- It joins a motor to a gearbox inside a round nose, and stops both from turning about the wheel axle.
- Datum: the nose's axis; y sideways, z up.
- Nose: recess 73.6 across and 2.5 deep, open to the rear, with a 2 mm rib on top that reaches in to z 34.6.
- Motor, behind: pilot 13 across and 3.5 long at z -14; M3 holes 12.5 above and below it.
- Gearbox, in front: pilots for 2.9 mm screws at y ±16, z 0 and 17.
- A set screw ahead, at y 18, z 8, is tightened from behind with a 2 mm hex key.
- Water in the hull must pass forward to a drain at the nose's tip, on the axis, when the nose is held down.
- Load: 43 N at the rim, up or down, when the drive stalls.
- Wet at times, -30 °C.
- Yearly need: 8,000.

This is a flat disc with holes, moulded in ABS, so every hole comes finished from the mould. Its 2.5 mm thickness fills the recess.

The disc is 73.1 across, 0.25 mm a side smaller than the recess, and passes the stall load edgewise into the nose. A 2.2 mm notch on top takes the rib and sets the angle.

A 13.1 mm hole centres the motor on its pilot. Six holes of 3.3 mm take two motor screws and four gearbox screws. The motor's screws have enough play that the pilot sets its position; nothing but its screws places the gearbox on the disc, to within 0.2 mm either way. In the nose, the gearbox rides on the wheel axle.

The 7 mm hole at y 18, z 8 lets the hex key through to the set screw once everything is in the nose. Two 6 mm holes, at y ±20 and z -20, let water through when the nose is held down. While the hull lies level, water below z -23 stays behind the disc.

CAD program (FreeCAD, mm):

```python
"""Motor plate. Its x is the torpedo's y, its y the height. The gear frame rides on the axle, and the plate takes its torque into the nose."""

import math

import FreeCAD as App
import Part
from FreeCAD import Vector

AXLE_RISE = 8
TAP_CLEAR = 3.3
RECESS_R = 36.8
RIB_W = 2
RIB_R = 34.6
CROWN_AT = (-6, -22)
SET_SCREW_Y = 18
PLATE_T, PLATE_R = 2.5, RECESS_R - 0.25
FOOT_Y = 16
FOOT_ZS = (-8, 9)
MOTOR_BOSS = (13, 3.5)
MOTOR_HOLES = 25
MOTOR_Z = AXLE_RISE + CROWN_AT[1]


def polar(r, angle, centre=(0, 0)):
    return centre[0] + r * math.cos(math.radians(angle)), centre[1] + r * math.sin(math.radians(angle))


def disc(r, x=0, y=0):
    return Part.makeCylinder(r, PLATE_T, Vector(x, y, 0))


cuts = [disc(MOTOR_BOSS[0] / 2 + 0.05, 0, MOTOR_Z)]
cuts += [disc(TAP_CLEAR / 2, 0, MOTOR_Z + side * MOTOR_HOLES / 2) for side in (-1, 1)]
cuts += [disc(TAP_CLEAR / 2, side * FOOT_Y, AXLE_RISE + z) for side in (-1, 1) for z in FOOT_ZS]
cuts.append(disc(3.5, SET_SCREW_Y, AXLE_RISE))  # for the set screw's key
cuts += [disc(3, *polar(PLATE_R - 8, angle)) for angle in (-135, -45)]  # let water through to the drain
notch_w = RIB_W + 0.2
cuts.append(Part.makeBox(notch_w, 4, PLATE_T, Vector(-notch_w / 2, RIB_R - 0.3, 0)))  # notch for the nose's rib

result = disc(PLATE_R).cut(cuts)
Part.show(result)
```
